What touches the mug in a sublimation press? This part: the innermost surface of a flexible heated wrap.

- It is bonded to a silicone layer with an inside radius of 39.3 mm, 126 mm long, which covers 316 degrees.
- Mugs of 78 to 83 mm, with printed paper taped on, slide in and out along the axis, and the wrap flexes open and shut each time.
- Ink vapour and tape adhesive must not stick to it.
- The surface is set to 220 °C at most.
- At full power, 15 kW/m² passes through it to the mug, and it should cost little in temperature.
- The wrap can't be taken apart, so the part must last as long as the heater.
- 6,000 are needed a year.

Few materials stay non-stick at 220 °C. PTFE does, with a limit near 260 °C, and as a coating on glass cloth it can flex without stretching or creeping. Nothing bonds to plain PTFE, so the back is etched for the silicone.

Thickness is a trade between wear and heat. At 0.3 mm and about 0.25 W/mK, full power costs 15,000 × 0.0003 / 0.25 = 18 K. Twice the thickness would cost twice that and slow every mug.

The shape is an open cylinder with a 39 mm inside radius, as long and as wide as the layer behind it, so no silicone edge is left for the paper to catch on. Laid flat it is a plain rectangle, about 216 × 126 mm. It is cut from sheet and takes its curve on the mandrel where the heater is built up. It has no holes or seams that could mark a print.

The part in FreeCAD (millimetres):

```python
"""Liner."""

import math

import FreeCAD as App
import Part
from FreeCAD import Vector

WRAP_L = 126
WRAP_GAP = 22
BORE_R = 39  # with the wrap closed and empty
LINER_T = 0.3
inner = BORE_R
outer = inner + LINER_T
length = WRAP_L

# half the gap, either side of +Z
s = math.sin(math.radians(WRAP_GAP))
c = math.cos(math.radians(WRAP_GAP))

y = -length / 2
p1 = Vector(inner * s, y, inner * c)
p2 = Vector(-inner * s, y, inner * c)
p3 = Vector(-outer * s, y, outer * c)
p4 = Vector(outer * s, y, outer * c)

profile = Part.Wire([
    Part.Arc(p1, Vector(0, y, -inner), p2).toShape(),
    Part.LineSegment(p2, p3).toShape(),
    Part.Arc(p3, Vector(0, y, -outer), p4).toShape(),
    Part.LineSegment(p4, p1).toShape(),
])
ring = Part.Face(profile).extrude(Vector(0, length, 0))

result = ring
Part.show(result)
```
